The smallest joint unit in our robot needs its rear closed, to keep fingers and dirt off a circuit board and an encoder. Measure from the rear face of the unit's 54 mm housing, going backward.

The board is 50 mm across and lies at 3 to 4.6 mm. Three M2.5 × 8 screws on a 43 mm circle, at 60°, 180° and 300°, hold board and closure together; they need 5 mm in the posts below the board. A code ring 29 mm across turns behind the board, out to 7.1 mm. Two plug sets stand on the board at 0°, out to 10 mm, spread over 21 mm sideways; one faces the axis, the other the rim. The first one's 2 mm lead runs to the axis at 7.9 to 9.9 mm and turns forward into the unit's hollow shaft; the other's leaves sideways. The whole unit slides into a 54.1 mm bore that ends 20 mm behind the housing and has a 13 mm wide cable way in its wall at 0°. No load but handling. 60 a year.

It carries nothing and has thin walls with pads inside, so it is printed in PA12 powder and needs no tool.

The cup is 53.6 mm across, to slide into the bore with the unit, and 1.4 mm thick at the side. Its 1.2 mm floor lies 10 mm behind the housing, 1.7 mm clear of the turning ring. A 21 mm hole in the floor gives the lead at the axis room to turn into the shaft.

Three pads reach from the floor to the board and clamp it. The screw heads sink into them and bear on 1.4 mm of plastic, which with the 1.6 mm board leaves 5 mm of thread.

The plugs are as high as the cover, so a port 24 mm wide runs from the centre hole through floor and side. The rim stays whole out to 6 mm and holds the cup round. It ends 1.4 mm past the board, whose edge would otherwise lie bare to a fingertip in the port.

Between the axis and the plugs, hole and port leave an opening up to 24 mm wide, through which a finger or dirt would reach the board and the turning ring. Once the leads are plugged in, and before the unit runs or goes into its bore, a strip of 1 mm polyester sheet, 30 × 38 mm, is stuck over it with double-sided tape. The strip lies between the screws, rests on 3 mm of floor at each side of the port, and ends over the plugs, 21 mm from the axis, so that its corners stay within the cup. A push of 10 N bends it less than 0.5 mm, and the lead below it can give 0.9 mm before it touches the turning ring. Tape alone would give way, and cling to the lead.

The port's outer end stays open for the lead that leaves sideways. The 7 mm between rim and strip are too narrow for a finger, but fine dirt can still pass the plugs there, through 1.5 mm at each side.

CAD program (build123d, mm):

```python
"""Drive cover H14. The housing's rear face, from which the brief measures, is z = -48; backward is -Z."""

import math
from dataclasses import dataclass
from build123d import *

ADD = Mode.ADD
CUT = Mode.SUBTRACT
X, Y, Z = Vector(1, 0, 0), Vector(0, 1, 0), Vector(0, 0, 1)


def frame(origin, way, across=None):
    """A place whose Z points along way."""
    return Location(Plane(origin, x_dir=across, z_dir=way))


def polar(r, angle, centre=(0, 0)):
    return centre[0] + r * math.cos(math.radians(angle)), centre[1] + r * math.sin(math.radians(angle))


def circle_of(d, count, start=0):
    return [polar(d / 2, start + 360 * k / count) for k in range(count)]


CLEAR = {2.5: 2.9, 3: 3.4, 4: 4.5, 5: 5.5, 6: 6.6, 8: 9}
COUNTERBORE = {2.5: 5.2, 3: 6.2, 4: 7.5, 5: 9, 6: 11, 8: 14}
PROUD = 2
FLANGE_T = 5
SPIGOT = 2
TUBE_PAST = 1.6
SHIELD_T = 6
BOARD_T = 1.6
COVER_T = 1.2
COVER_BORE = 21
WAVE_GAP = 1
SOLENOID = (15, 10, 8)
SOLENOID_ANGLE = 240


@dataclass(frozen=True)
class Drive:
    """A hollow joint unit. Its output face is z = 0 and looks along +Z."""
    name: str
    flange: float  # diameter, its screw circle and screw size
    circle: float
    bolt: float
    body: float  # diameters of housing and stator
    stator: float
    hub: float  # diameter of the output, its screw circle and screw size
    out_circle: float
    out_bolt: float
    race: float  # lengths of output bearing, gearing and stator, and what a brake adds
    gear: float
    motor: float
    brake: float
    board: float  # diameter
    mesh: float  # bore of the flexspline, or circle of the cycloidal ring's pins
    ratio: float
    rated: float  # N m and rpm at the output
    peak: float
    rpm: float
    throw: float = 0  # a cycloidal reducer's eccentricity, and the diameters of its ring pins and output studs
    pin: float = 0
    stud: float = 0

    @property
    def wave(self): return not self.throw
    @property
    def thread(self): return 6 if self.wave else 8  # how far screws go into the hardened output flange
    @property
    def web_z(self): return -self.thread - 1
    @property
    def mouth_z(self): return self.gear_z - SPIGOT
    @property
    def teeth_w(self): return round(self.mesh / 8) if self.wave else (self.gear - 3) / 2
    @property
    def cams(self): return [Rot(0, 0, 180 * k) * Pos(self.throw, 0, self.gear_z + 2 + k * (self.teeth_w + 0.5)) for k in (0, 1)]
    @property
    def stud_circle(self): return round(0.7 * self.mesh)
    @property
    def race_z(self): return -PROUD - self.race
    @property
    def gear_z(self): return self.race_z - self.gear
    @property
    def seat_z(self): return self.gear_z - FLANGE_T
    @property
    def motor_z(self): return self.seat_z - 2
    @property
    def shield_z(self): return self.motor_z - self.motor - 1
    @property
    def rear_z(self): return self.shield_z + WAVE_GAP
    @property
    def back_z(self): return self.shield_z - SHIELD_T
    @property
    def board_z(self): return self.back_z - self.brake - 3
    @property
    def end_z(self): return self.board_z - (7 if self.board == SMALL_BOARD else 8)
    @property
    def nose_z(self): return self.gear_z + 8 if self.wave else self.race_z - 4
    @property
    def tail_z(self): return self.board_z + 0.7
    @property
    def tube_z(self): return self.board_z - BOARD_T - TUBE_PAST
    @property
    def shield_lock(self): return frame((*polar(self.body / 2, 240), self.back_z + SHIELD_T / 2), (*polar(1, 240), 0))
    @property
    def tie(self): return 25 if self.seat_z < -30 else 20
    @property
    def mounts(self): return circle_of(self.circle, 6, 30)
    @property
    def ties(self): return circle_of(self.circle, 2)
    @property
    def outputs(self): return circle_of(self.out_circle, 6, 30)
    @property
    def dowel(self): return polar(self.out_circle / 2, 60)
    @property
    def posts(self): return circle_of(self.board - 7, 3, 60)
    @property
    def brake_at(self): return Pos(0, 0, self.back_z) * Rot(0, 0, SOLENOID_ANGLE) * Rot(180, 0, 0)
    @property
    def phases(self): return polar(min(self.board / 2 - 3.5, self.stator / 2 - 6), PHASE_ANGLE)
    @property
    def phase_pad(self): return polar(18.4 if self.board == SMALL_BOARD else 29.5, PHASE_ANGLE)
    @property
    def brake_lead(self): return polar(self.board / 2 - 3.5, -42)
    @property
    def plug(self): return (6.2, 10, 5.4) if self.board == SMALL_BOARD else (7, 14, 6.4)  # a set of three: length, width, height
    @property
    def plug_z(self): return self.board_z - BOARD_T - (4.3 if self.board == SMALL_BOARD else 4.8)
    @property
    def inner_plug_y(self): return 5.3 if self.board == SMALL_BOARD else 0
    @property
    def outer_plugs(self): return [(21.5, -5.3)] if self.board == SMALL_BOARD else [(33, -7.3), (33, 7.3)]  # their mouths


SMALL_BOARD, LARGE_BOARD, PHASE_ANGLE = 50, 74, 120
H14 = Drive("H14", 70, 62, 3, 54, 50, 48, 32, 4, 8, 10, 14, 0, SMALL_BOARD, 39, -80, 9.6, 29, 43)
H17 = Drive("H17", 80, 72, 3, 64, 60, 58, 32, 4, 9, 11, 16, 7, SMALL_BOARD, 48, -80, 18, 70, 60)
P125 = Drive("P125", 125, 114, 5, 103, 98, 94, 52, 6, 10, 17, 26, 0, LARGE_BOARD, 94, -25, 100, 300, 120, 1.2, 5, 10)


def closed(bends):
    """A face from arcs (three points) and sharp corners (one point), with lines between them."""
    edges = []
    for bend, after in zip(bends, bends[1:] + bends[:1]):
        if len(bend) == 3:
            edges.append(Edge.make_three_point_arc(*bend))
        if (after[0] - bend[-1]).length > 1e-6:
            edges.append(Edge.make_line(bend[-1], after[0]))
    return Face(Wire(edges))


def outline(corners):
    """A polygon of corners (u, v) or (u, v, radius)."""
    points, bends = [Vector(c[0], c[1]) for c in corners], []
    for k, (p, corner) in enumerate(zip(points, corners)):
        r = corner[2] if len(corner) > 2 else 0
        a, b = (points[k - 1] - p).normalized(), (points[(k + 1) % len(points)] - p).normalized()
        half = math.radians(a.get_angle(b)) / 2
        bends.append([p + a * (r / math.tan(half)), p + (a + b).normalized() * (r / math.sin(half) - r), p + b * (r / math.tan(half))] if r else [p])
    return closed(bends)


def belt(circles):
    """The outline that runs anticlockwise round circles (u, v, radius); a negative radius is a hollow, 0 a corner."""
    normals = [math.degrees(math.atan2(b[1] - a[1], b[0] - a[0]) - math.acos((a[2] - b[2]) / math.dist(a[:2], b[:2]))) for a, b in zip(circles, circles[1:] + circles[:1])]
    bends = []
    for k, (u, v, r) in enumerate(circles):
        sweep = (normals[k] - normals[k - 1]) % 360 - 360 * (r < 0)
        bends.append([Vector(polar(r, normals[k - 1] + sweep * t, (u, v))) for t in ((0, 0.5, 1) if r else (0,))])
    return closed(bends)


def disc(d, u=0, v=0):
    return Face(Wire.make_circle(d / 2, Plane((u, v, 0))))


def oblong(u0, u1, v0, v1, r=0):
    return outline([(u0, v0, r), (u1, v0, r), (u1, v1, r), (u0, v1, r)])


def slot(a, b, width):
    return belt([(*a, width / 2), (*b, width / 2)])


def across(axis, level):
    """The sketch plane square to an axis: (y, z) across X, (x, z) across Y, (x, y) across Z."""
    return Plane.YZ.offset(level) if axis == X else Plane.XZ.offset(-level) if axis == Y else Plane.XY.offset(level)


def pad(axis, start, end, sketch, mode=ADD):
    """Extrudes one sketch or several along an axis, from one level to another."""
    sketches = sketch if isinstance(sketch, list) else [sketch]
    return extrude([across(axis, start) * s for s in sketches], amount=abs(end - start), dir=axis * math.copysign(1, end - start), mode=mode)


def pocket(axis, start, end, sketch):
    return pad(axis, start, end, sketch, CUT)


def turned(profile, place=Location(), mode=ADD):
    """Revolves a profile of (radius, z) about the Z of a place."""
    return revolve(place * (Plane.XZ * outline(profile)), Axis.Z.located(place), mode=mode)


def pegs(places, d, start, end, mode=ADD):
    """Cylinders along the Z of each place."""
    with Locations(*[place * Pos(0, 0, (start + end) / 2) for place in places]):
        Cylinder(d / 2, abs(end - start), mode=mode)


def holes(places, d, start, end):
    pegs(places, d, start, end, CUT)


def spots(way, level, points):
    """Screw places on the face at a level, looking along way."""
    plane = across(Vector(*map(abs, way)), level)
    return [frame(plane.from_local_coords(p), way) for p in points]


def counterbored(places, size, grip, above):
    """Holes for cap screws whose heads bear at each place."""
    holes(places, CLEAR[size], 0, -grip)
    holes(places, COUNTERBORE[size], 0, above)


d = H14

top = d.board_z - BOARD_T
with BuildPart() as cover:
    turned([(COVER_BORE / 2, d.end_z), (d.body / 2 - 0.2, d.end_z, 1), (d.body / 2 - 0.2, d.back_z - 0.2), (d.body / 2 - 1.6, d.back_z - 0.2),
            (d.body / 2 - 1.6, d.end_z + COVER_T), (COVER_BORE / 2, d.end_z + COVER_T)])
    pad(Z, top, d.end_z + COVER_T, [slot((u, v), (2 * u, 2 * v), 7.4) & disc(d.body - 2) for u, v in d.posts])
    counterbored(spots(-Z, top - 1.4, d.posts), 2.5, 1.4, 8)
    pocket(Z, top - 1.4, d.end_z, oblong(0, d.body, -d.plug[1] - 2, d.plug[1] + 2))  # the plugs' port; the rim covers the board's edge, and a strip of sheet covers the centre hole and the port as far as the plugs
    if d is P125:
        pocket(Z, top + BOARD_T, d.end_z, oblong(d.board / 2 + 3, d.body, -d.body, d.body))  # P125 only: room for its leads to turn aside
    if d is H17:
        extrude(d.brake_at * oblong(0, d.body, -SOLENOID[1] / 2 - 1, SOLENOID[1] / 2 + 1), amount=SOLENOID[2] + 0.5, dir=-Z, mode=CUT)  # H17 only: room for its brake's solenoid

result = cover.part
```
